In an exercise bike's brake, a curved steel plate carries magnets and swings toward or away from a wheel. A link pushes and pulls the plate through this pin.

- Datum: the middle of the plate's width. The plate is 30 mm wide and 3 mm thick, with an outer radius of 138 mm about the wheel's axis.
- The pin is parallel to that axis and 141 mm from it, fixed to the plate's outer face.
- The link turns on the pin by a plastic bush with a 6.06 mm bore, which lies from 15.5 to 18.5 mm to the right of the datum.
- The link must stay on, yet come off for service.
- A threaded rod ends close by at 23.5 mm; stay inside 23 mm.
- Force: about 94 N either way, at slow speed, along the rod's axis at 26.5 mm.
- 30,000 a year, in dry rooms.

The bush sets the diameter: 6 mm leaves 0.06 mm for it to turn. At that size the pin's side just touches the plate, since its axis stands 3 mm off the face. It can therefore lie across the full 30 mm and be welded along the line of contact, with no hole in the plate.

Low-carbon cold-heading steel welds well, and strength is no issue. The force acts 11.5 mm beyond the plate's edge, so 94 N makes at most 1.1 Nm and 51 MPa.

A groove, 5 mm across and 0.75 mm wide, starts 0.2 mm outside the bush. A snap-on clip there holds the link and comes off with a screwdriver. The pin ends at 21.5 mm: about 2 mm of metal backs up the clip, and the rod stays clear.

The pin is cut off on a header, its groove is rolled, and it is zinc plated after welding.

CAD program (FreeCAD, mm):

```python
"""Carrier pin."""

import FreeCAD as App
import Part
from FreeCAD import Vector

CARRIER_W = 30
LINK_OUT = 15.5
LINK_BUSH = (6.06, 8.04, 3, 1)

CLIP_OUT = LINK_OUT + LINK_BUSH[2] + 0.2
CARRIER_STUD = [
    (0, -CARRIER_W / 2),
    (3, -CARRIER_W / 2),
    (3, CLIP_OUT),
    (2.5, CLIP_OUT),
    (2.5, CLIP_OUT + 0.75),
    (3, CLIP_OUT + 0.75),
    (3, CLIP_OUT + 2.8),
    (0, CLIP_OUT + 2.8),
]

# A profile (radius, z) revolved about z.
points = [Vector(r, 0, z) for r, z in CARRIER_STUD]
profile = Part.Face(Part.makePolygon(points + points[:1]))
result = profile.revolve(Vector(0, 0, 0), Vector(0, 0, 1), 360)
Part.show(result)
```
